This float fills the space outside the starboard bow beam of a tank robot.

Datum: x aft from the nose, y to starboard, z from the floor.

- Beam: an upright 5 mm web, its middle running from (x 68, y 82) to (411, 196). It has 5.5 mm holes 108 mm along it at z 194, and 285 mm along at z 140.
- Deck above: underside at z 247. Its edge runs from (66, 82) to (205, 246), then straight aft, with that corner rounded to a 90 mm radius; nothing may stand outside it.
- Skid below: top at z 58 at the aft end. It curves up toward the nose, to about z 144 at x 100.
- A sideways thruster blows across the bow from x 311 to 411, above z 188. Its jet must stay free.
- Own lift: up to 30 N in water.
- Fuel or water, pressure to 275 kPa.
- 12 a year.

Foam lies well against a flat face, so the float is drawn on the beam: one flat side on the web and a curved side toward the hull. Closed-cell foam is milled from a block and sealed with epoxy paint.

It is 310 mm long and stops half a millimetre under the deck. The outer side follows the deck's edge from inside and turns the corner with a 200 mm radius, so the deck takes the knocks. The lower edge rises from z 61 aft to about z 152 forward, above the skid.

The upper aft corner is cut away above z 186, over the last 102 mm, which takes the cut to x 306 at the beam and keeps the thruster's jet free. A cut of 52 mm at its foot and 68 mm at the top clears most of the jet, but not all: next to the beam it leaves the float about 27 mm into the fore edge. The cut's inner corner has a 10.5 mm radius for the cutter; at z 188, where the jet begins, the foam there ends at x 310, 1 mm short of it.

Two threaded inserts, bonded into 9.1 mm holes in the flat side, take screws through the web. They share at most 28 N, the lift in water of the 2.9 litres that the cut leaves.

There are also two small notches, one in the upper and one in the lower edge, and a shallow scoop of 30 mm radius in the outer side. At the deck the aft cut takes the scoop's deepest part and leaves it about 8 mm deep.

CAD program (build123d, mm):

```python
"""Starboard cheek float."""

from math import acos, atan2, cos, degrees, radians, sin, tan
from build123d import *

PLATE = 6
BOW_X = 420
BULKHEAD_X = BOW_X - PLATE
Z = Vector(0, 0, 1)
NOSE_X = 60
NOSE_BACK_X = NOSE_X + PLATE
DECK_Z = 247
CHEEK_PLAN, CHEEK_R = [(100, 122), (205, 242), (387, 242)], 200
CHEEK_SCOOP, CHEEK_SCOOP_R, CHEEK_SCOOP_LEAN = (291, 10), 30, 7  # the scoop's place along x and its depth at the deck; its radius; its lean in degrees
BEAM_T = 5
BEAM_AFT, BEAM_FORE = (BULKHEAD_X - BEAM_T / 2, 196), (NOSE_BACK_X + BEAM_T / 2, 82)
BEAM_ANGLE = degrees(atan2(BEAM_AFT[1] - BEAM_FORE[1], BEAM_AFT[0] - BEAM_FORE[0]))
BEAM_CHEEK_SCREWS = [(108, 194), (285, 140)]
FLOAT_EDGE = 5
FLOAT_GAP = 0.5
CUTTER_R = 10.5
CHEEK_NOTCHES = [[(152, 95), (161, 113), (185, 103), (188, 80)], [(196, 252), (206, 237), (226, 237), (236, 252)]]
INSERT_D, INSERT_L = 9, 16


def outline(corners, r=0, mode=Mode.ADD):
    """A closed polygon in the open sketch, whose corners are rounded by r, or by their own third number."""
    if sum(a[0] * b[1] - a[1] * b[0] for a, b in zip(corners, [*corners[1:], corners[0]])) < 0:
        corners = corners[::-1]
    points, ends, edges = [Vector(*c[:2]) for c in corners], [], []
    for k, p in enumerate(points):
        radius = corners[k][2] if len(corners[k]) > 2 else r
        a, b = (points[k - 1] - p).normalized(), (points[(k + 1) % len(points)] - p).normalized()
        half = acos(max(-1, min(1, a.dot(b)))) / 2
        back = radius / tan(half)
        middle = p + (a + b).normalized() * (radius / sin(half) - radius) if radius else None
        ends.append((p + a * back, middle, p + b * back))
    for (start, middle, end), following in zip(ends, [*ends[1:], ends[0]]):
        if middle:
            edges.append(Edge.make_three_point_arc(start, middle, end))
        if (end - following[0]).length > 1e-6:
            edges.append(Edge.make_line(end, following[0]))
    add(Face(Wire(edges)), mode=mode)


def frame(origin, z, x=None):
    return Plane(origin=origin, z_dir=z, x_dir=x).location


def drill(d, way, depth, points):
    with Locations(*[frame(p, way) for p in points]):
        Cylinder(d / 2, depth, align=(Align.CENTER, Align.CENTER, Align.MIN), mode=Mode.SUBTRACT)


def insert_holes(way, points):
    drill(INSERT_D + 0.1, way, INSERT_L + 3, points)


def on(z, points):
    return [(*p, z) for p in points]


def web_plane(side):
    """A bow beam's middle plane, in (distance from the nose end, z)."""
    along = Vector(cos(radians(BEAM_ANGLE)), side * sin(radians(BEAM_ANGLE)), 0)
    return Plane(origin=(BEAM_FORE[0], side * BEAM_FORE[1], 0), x_dir=along, z_dir=along.cross(Z))


def cheek_float():
    """Drawn on the starboard beam's plane: x along the beam, y up, -z outward."""
    web = web_plane(1)
    plan = [web.to_local_coords(Vector(*p, 0)) for p in CHEEK_PLAN]
    start, end, top = plan[0].X, plan[2].X, DECK_Z - FLOAT_GAP
    with BuildPart() as part:
        with BuildSketch(Plane.XZ):
            outline([(start, -BEAM_T / 2), (start, plan[0].Z, 2 * FLOAT_EDGE), (plan[1].X, plan[1].Z, CHEEK_R), (end, plan[2].Z), (end, -BEAM_T / 2)])
        extrude(amount=-top)
        fillet(part.faces().sort_by(Axis.Y)[-1].edges().filter_by(lambda e: e.center().Z < -BEAM_T and e.center().X < end - 5), FLOAT_EDGE)
        with BuildSketch():
            outline([(start - 1, 0), (end + 1, 0), (end + 1, 61), (264, 61, 300), (start - 1, 152)])
            outline([(end + 1, 186), (end - 102, 186, CUTTER_R), (end - 102, top + 1), (end + 1, top + 1)])  # keeps the bow thruster's jet free
            for first, *floor, last in CHEEK_NOTCHES:
                outline([first, *[(*p, CUTTER_R) for p in floor], last])
        extrude(amount=-120, mode=Mode.SUBTRACT)
        insert_holes(-Z, on(-BEAM_T / 2, BEAM_CHEEK_SCREWS))
    return part.part


x, depth = CHEEK_SCOOP
with BuildPart() as part:
    add(cheek_float())
    with Locations(web_plane(1).location.inverse() * Pos(x, CHEEK_PLAN[2][1] - depth + CHEEK_SCOOP_R, DECK_Z) * Rot(CHEEK_SCOOP_LEAN, 0, 0)):
        Cylinder(CHEEK_SCOOP_R, DECK_Z, mode=Mode.SUBTRACT)

result = part.part
```
